- Dry electronics housing of an underwater vehicle; 1.0 MPa outside; sea water.
- Datum: centre of the front face; distances aft.
- End plugs meet its faces, 162 apart. Each has a 112 dia step 8 long, then 111 dia to 19.5, with 2 mm O-rings at 12 and 16 in grooves of 108 dia. M4 screws hold them, top and bottom, 4 from each face.
- Top: sockets M18 x 1 at 96 and M10 x 1 at 136, seated 60 above the axis. The first has a 21 x 1.5 O-ring under its 27 mm cap.
- Below: a bracket with an 18.3 channel seats 64 under the axis; M5 at 104 and 132; 120 N along the hull, 32 lower.
- Inside: a 2 mm tray, 106.8 wide, underside 12 below the axis, from 22 to 140. It must give off heat.
- Outside diameter at the plugs 115.
- 1,500 a year.

Socket seat, bracket seat and tray supports all run lengthwise, so one extrusion in 6061 gives them at once: a flat deck, a keel and two slots. Only the ends, grooves and threads are cut.

The barrel's wall is 2.3 mm. The O-ring seats are turned to 111.2, leaving 1.9 mm: 57.5 x 1.0 / 1.9 = 30 MPa. They squeeze the rings by 20 %, and a cone leads the rings in from a wider step, where they pass the screw holes untouched. The turning takes only 0.4 mm a side off the extruded bore of 110.4. At the usual tolerance for a tube of this size, about ±0.9 mm at any point, the bore could reach 111.3, and part of a seat would stay uncut and leak. So the profile is ordered with its bore at 110.4 ±0.4 mm at any point, and is centred on that bore for turning. The widest bore, 110.8, still leaves 0.2 mm a side for the cut and for errors of centring; the narrowest, 110.0, clears the tray's lower edges, which reach out to a diameter of 109.5. A smaller bore at the usual tolerance would foul them. The extruder has to agree to the closer tolerance before the die is made.

The deck is 5.2 mm thick, for five turns of M10 x 1. A groove 1.15 deep takes the cap's O-ring. The keel is 18 wide and thickened inside, so the M5 holes stay blind with about 1.5 mm of metal over them.

The slots are 2.4 high for the 2 mm tray, with room for heat paste. The anodised outside passes the heat to the water.

CAD program (FreeCAD, mm):

```python
"""Hull tube. z runs aft and y down; the origin is on the axis, 126 aft of the front face."""

import FreeCAD as App
import Part
from FreeCAD import Vector

HULL_R = 57.5
HULL_BORE = 55.2  # as extruded; order the diameter as 110.4 +-0.4 at any point, and centre on it for turning, so that the O-rings' seats clean up
SEAL_BORE = 55.6
SPIGOT_L = 19.5
LAND_R = 56
LAND_L = 8
DOG_AT = 4
HULL_FRONT, HULL_REAR, DECK_Z, DECK_W, DECK_UNDER = -126, 36, 60, 36, 54.8
KEEL_Z, KEEL_W, KEEL_TOP, KEEL_SCREWS = 64, 18, 53.2, 28
TETHER_Y = 10
CARD_Y = -30
CARD_THREAD = 18
CARD_GROOVE, CARD_GROOVE_DEPTH = (10.5, 12.6), 1.15  # radii; under outside pressure the 21 x 1.5 O-ring lies on the inner wall, ISO 3601-2
TRAY_Z = -10
TRAY_T = 2
SLOT_X, SLOT_W, SLOT_LIP = 49.5, 2.4, 1.8  # the hull's slots, in which the tray's edges lie in heat paste
BRACKET_Y = -8
PITCHES = {4: 0.7, 5: 0.8}
HULL_L = HULL_REAR - HULL_FRONT


def lathe(profile):
    """A half section (r, z) turned about z."""
    points = [Vector(r, 0, z) for r, z in profile]
    face = Part.Face(Part.makePolygon(points + points[:1]))
    return face.revolve(Vector(0, 0, 0), Vector(0, 0, 1), 360)


def tapped(at, along, size, length, pitch=None, through=False):
    """The tool for a tapped hole: the thread at its nominal size, then the drilled hole and its tip."""
    pitch = pitch or PITCHES[size]
    d = round(size - pitch, 2)
    depth = length + pitch * (4 if through else 1.6)
    tap_depth = length + (2 * pitch if through else 0)
    tool = lathe([(0, -0.2), (size / 2, -0.2), (size / 2, tap_depth), (d / 2, tap_depth), (d / 2, depth), (0, depth + 0.3 * d)])
    tool.Placement = App.Placement(at, App.Rotation(Vector(0, 0, 1), along))
    return tool


def seal_bore(mouth, way):
    """The bore that takes a spigot, from its mouth inward: the screws' step, the O-rings' lead-in and their seat, and a cone that leads the tray into its slots."""
    return [(r, mouth + way * z) for r, z in ((LAND_R + 0.4, 0), (LAND_R + 0.1, 1), (LAND_R + 0.1, LAND_L + 0.5), (SEAL_BORE, LAND_L + 2.2), (SEAL_BORE, SPIGOT_L + 0.5), (SLOT_X, SPIGOT_L + 2.5))]


HULL_ENDS = ((HULL_FRONT, 1), (HULL_REAR, -1))
HULL_HOLES = [tapped(Vector(0, -DECK_Z, y), Vector(0, 1, 0), size, DECK_Z - DECK_UNDER + 0.5, 1, True) for y, size in ((TETHER_Y, 10), (CARD_Y, CARD_THREAD))]
KEEL_HOLES = [tapped(Vector(0, KEEL_Z, BRACKET_Y + way * KEEL_SCREWS / 2), Vector(0, -1, 0), 5, 6.8) for way in (1, -1)]
DOG_YS = [mouth + way * DOG_AT for mouth, way in HULL_ENDS]
DOG_HOLES = [tapped(Vector(0, side * face, y), Vector(0, -side, 0), 4, face - LAND_R, through=True) for y in DOG_YS for side, face in ((1, KEEL_Z), (-1, DECK_Z))]


def round_bar(r):
    """A round bar as long as the hull, with its seam at the keel."""
    bar = Part.makeCylinder(r, HULL_L, Vector(0, 0, HULL_FRONT))
    bar.rotate(Vector(0, 0, 0), Vector(0, 0, 1), 90)
    return bar


def flat_bar(x, y, w, h, r=0):
    """A bar as long as the hull, centred on (x, y), with its long edges rounded."""
    bar = Part.makeBox(w, h, HULL_L, Vector(x - w / 2, y - h / 2, HULL_FRONT))
    return bar.makeFillet(r, [e for e in bar.Edges if e.BoundBox.ZLength > 1]) if r else bar


def hull_extrusion():
    """The extrusion: a tube with a flat deck on top, a keel that carries the bracket, and two slots that carry and cool the tray."""
    slot = -TRAY_Z + TRAY_T - SLOT_W / 2
    ribs = [flat_bar(0, -DECK_UNDER - 5, DECK_W, 10), flat_bar(0, KEEL_TOP + 5, 10, 10, 1)]
    for side in (-1, 1):
        for way in (-1, 1):
            ribs.append(flat_bar(side * (SLOT_X + 5), slot + way * (SLOT_W + SLOT_LIP) / 2, 10, SLOT_LIP, 0.6))
    bore = round_bar(HULL_BORE).cut(ribs)

    points = [Vector(x, y, HULL_FRONT) for x, y in ((DECK_W / 2, -DECK_Z), (DECK_W / 2 + 5, -48), (-DECK_W / 2 - 5, -48), (-DECK_W / 2, -DECK_Z))]
    deck = Part.Face(Part.makePolygon(points + points[:1])).extrude(Vector(0, 0, HULL_L))
    keel = flat_bar(0, KEEL_Z / 2, KEEL_W, KEEL_Z)
    body = round_bar(HULL_R).fuse([deck, keel]).removeSplitter()
    body = body.makeFillet(2, [e for e in body.Edges if e.BoundBox.ZLength > 1])
    return body.cut(bore)


def card_groove():
    """The deck's groove for the O-ring under the M18 socket's cap, drawn from the groove's floor."""
    floor, out = Vector(0, CARD_GROOVE_DEPTH - DECK_Z, CARD_Y), Vector(0, -1, 0)
    inner, outer = [Part.makeCylinder(r, 2 * CARD_GROOVE_DEPTH, floor, out) for r in CARD_GROOVE]
    return outer.cut(inner)


tube = hull_extrusion()
tube = tube.cut([lathe([(0, mouth), *seal_bore(mouth, way), (0, seal_bore(mouth, way)[-1][1])]) for mouth, way in HULL_ENDS])
tube = tube.cut(card_groove())
tube = tube.cut(HULL_HOLES + KEEL_HOLES + DOG_HOLES)

result = tube
Part.show(result)
```
